A breaker's switching mechanism turns between two side plates, 34 mm apart inside, in a moulded room about 40 mm wide; this is the upper plate, 2,000 a year. In mm, with x from the breaker's middle and z from its back (the room's floor is at z 14), it holds 4 mm journals of cradle (-32, 72) and latch (49.5, 42), the riveted 4 mm shank of the stud that the handle turns on (-8, 44, loaded with up to 480 N), pressed spacers at (-40.7, 60.5), (-32.1, 51.8) and (49.5, 53.5), and a 6 x 3 tab centred on (-35, 81). It is held by M4 screws at x -48 and 41.3, 12.2 from the room's middle, and clears a 24 mm crossbar at (20, 20) and a handle pin that sweeps through its plane from (-2, 76) to (13, 69); another 4 mm pin must be fitted through it at (-18.7, 40).

The plate mainly has to keep its pivots in place, because they set where the mechanism latches and snaps. DC01 of 2 mm is enough: 480 N on a 4 hole is 480/(4 x 2) = 60 MPa. It is laser cut, its feet are bent, and the holes are reamed afterwards, then zinc plated. Journals, stud and spacers all share one hole size, 4.

Only about 1 is free outside the plate, so both feet, 11 long, turn inward under the mechanism.

An arch 26 wide and up to z 33 leaves 1 round the crossbar. The outline rises to z 86 for the cradle's pivot and the tab, then dips to z 54, below the sweep of the handle's pin. At the latch end it stops 5 past the pivot, which leaves 3 of steel beside the hole.

A 6 hole lets the 4 pin through during assembly. One more 4 hole, at (29, 42), stays empty.

The part in OpenSCAD (millimetres):

```openscad
// Upper frame plate.

$fn = 96;
eps = 0.01;

// A point of a plane, turned about another.
function turned(point, about, angle) =
    let (x = point[0] - about[0], y = point[1] - about[1])
    [about[0] + x * cos(angle) - y * sin(angle), about[1] + x * sin(angle) + y * cos(angle)];

function polar(start, length, angle) = turned([start[0] + length, start[1]], start, angle);

function heading(a, b) = atan2(b[1] - a[1], b[0] - a[0]);

RUN = 0.1;
CLEAR_M4 = 4.5;
LEDGE = 14;  // the floor that carries bars and frame
ARM_H = 10;
WIPE = 3;  // degrees that an arm gives once its contacts touch
CROSSBAR_AT = [20, 20];
OPENING = 18;
CROSSBAR_D = 24;  // at a peak of 52 kA an outer arm, blown open, twists it with 11 MPa and bends it with 33
ARM_SHUT = [-23, 27];
ARM_AT = turned(ARM_SHUT, CROSSBAR_AT, -OPENING);
SHAFT_D = 6;
PIN_D = 4;
POST_AT = [29, 42];
CRADLE_AT = [-32, 72];
CRADLE_TRIP = 19;
CRADLE_BACK = [[-47, 67, 1], [-47, 75, 3], [-32, 79, 6], [-16, 73.5, 2], [-12.5, 77.3, 3], [-4.5, 77.3, 4.5], [-4.5, 65.2, 3]];  // from its tail over both pivots
LATCH_AT = [49.5, 42];
LATCH_STOP = polar(LATCH_AT, 11.5, 90);

UPPER_LINK = 28;
LOWER_LINK = 20.2;

// Where the links meet while the contacts are open.
function knee_under(link_pin) =
    let (reach = norm(ARM_AT - link_pin))
    polar(link_pin, UPPER_LINK, heading(link_pin, ARM_AT)
        + acos((pow(UPPER_LINK, 2) + pow(reach, 2) - pow(LOWER_LINK, 2)) / (2 * UPPER_LINK * reach)));

LINK_AT = [-9, 73];
LINK_TRIPPED = turned(LINK_AT, CRADLE_AT, CRADLE_TRIP);
HORN_L = 11.5;
HORN_ANGLE = -86;
HORN_W = 5.5;
HORN_TRIPPED = polar(LINK_TRIPPED, HORN_L, heading(LINK_TRIPPED, knee_under(LINK_TRIPPED)) + HORN_ANGLE);
KICKER_X = [-39.5, -30.5];
KICKER_H = HORN_TRIPPED[1] + HORN_W / 2 + 0.03;
KICKER_T = 3;
KICKER_TAB = 6;
FRAME_T = 2;
FRAME_Y = 17;
FRAME_FEET = [-48, 41.3];
FRAME_FOOT_L = 11;
FRAME_TOE = 8.4;
FRAME_SCREW_Y = 12.2;
FRAME_BEND_R = 1;  // inside radius
FRAME_ROOT = 19;
FRAME_NOTCH_H = 33;
FRAME_NOTCH_R = 12;
FRAME_FRONT = -46;  // its front edge stands back from the arc chamber
FRAME_INSTEP = [24, 32];
FRAME_END = [54.5, 58.5];
FRAME_DIP = [5, 54];
FRAME_CREST = [-28, 86];
CRADLE_STOP = turned([CRADLE_AT[0] - 12, CRADLE_BACK[0][1] - SHAFT_D / 2 - 0.05], CRADLE_AT, CRADLE_TRIP);  // under the cradle's tail
ARM_STOP = turned([ARM_AT[0] - 16, ARM_AT[1] + (ARM_H + SHAFT_D) / 2 + 0.02], ARM_AT, WIPE - OPENING);  // the middle arm opens against it
HANDLE_AT = [-8, 44];

SPACERS = [CRADLE_STOP, ARM_STOP, LATCH_STOP];
FRAME_PIVOTS = concat([CRADLE_AT, LATCH_AT, HANDLE_AT, POST_AT], SPACERS);

// The points that round corner b between its neighbours a and c.
function rounded(a, b, c) =
    len(b) < 3 ? [b] :
    let (
        way = heading(a, b),
        bend = (heading(b, c) - way + 540) % 360 - 180,
        side = sign(bend),
        centre = polar(b, b[2] / cos(bend / 2), way + bend / 2 + 90 * side),
        n = ceil($fn * abs(bend) / 360)
    )
    [for (i = [0:n]) polar(centre, b[2], way - 90 * side + bend * i / n)];

// An outline; a corner's third number is its radius.
module outline(corners) {
    n = len(corners);
    polygon([for (i = [0:n - 1]) each rounded(corners[(i + n - 1) % n], corners[i], corners[(i + 1) % n])]);
}

module holes(centres, d) {
    for (at = centres) translate(at) circle(d = d);
}

left = FRAME_FEET[0] - FRAME_FOOT_L / 2;
right = FRAME_END[0];
before = CROSSBAR_AT[0] - (CROSSBAR_D + 2) / 2;
after = CROSSBAR_AT[0] + (CROSSBAR_D + 2) / 2;
notch = [
    [before, FRAME_ROOT],
    [before, FRAME_NOTCH_H, FRAME_NOTCH_R],
    [after, FRAME_NOTCH_H, FRAME_NOTCH_R],
    [after, FRAME_ROOT]
];
top = [
    [FRAME_END[0], FRAME_END[1], 4],
    [FRAME_DIP[0], FRAME_DIP[1], 10],
    [FRAME_CREST[0], FRAME_CREST[1], 4],
    [FRAME_FRONT, FRAME_CREST[1], 6],
    [FRAME_FRONT, FRAME_INSTEP[1], 6],
    [left, FRAME_INSTEP[0], 3]
];

module web() {
    translate([0, FRAME_Y + FRAME_T, 0]) rotate([90, 0, 0]) linear_extrude(FRAME_T)
        difference() {
            outline(concat([[left, FRAME_ROOT]], notch, [[right, FRAME_ROOT, 2]], top));
            holes(FRAME_PIVOTS, PIN_D);
            translate([(KICKER_X[0] + KICKER_X[1]) / 2 - KICKER_TAB / 2 - RUN, KICKER_H - 2 * RUN])
                square([KICKER_TAB + 2 * RUN, KICKER_T + 2 * RUN]);
            holes([ARM_AT], SHAFT_D);  // the middle arm's pin goes in through here
        }
}

module foot() {
    difference() {
        translate([-FRAME_FOOT_L / 2, 0, 0]) rotate([90, 0, 90]) linear_extrude(FRAME_FOOT_L)
            outline([
                [FRAME_Y, FRAME_ROOT + eps],
                [FRAME_Y, LEDGE + FRAME_T, FRAME_BEND_R],
                [FRAME_TOE, LEDGE + FRAME_T],
                [FRAME_TOE, LEDGE],
                [FRAME_Y + FRAME_T, LEDGE, FRAME_BEND_R + FRAME_T],
                [FRAME_Y + FRAME_T, FRAME_ROOT + eps]
            ]);
        translate([0, FRAME_SCREW_Y, LEDGE - eps]) cylinder(d = CLEAR_M4, h = FRAME_T + 2 * eps);
    }
}

union() {
    web();
    for (x = FRAME_FEET) translate([x, 0, 0]) foot();
}
```
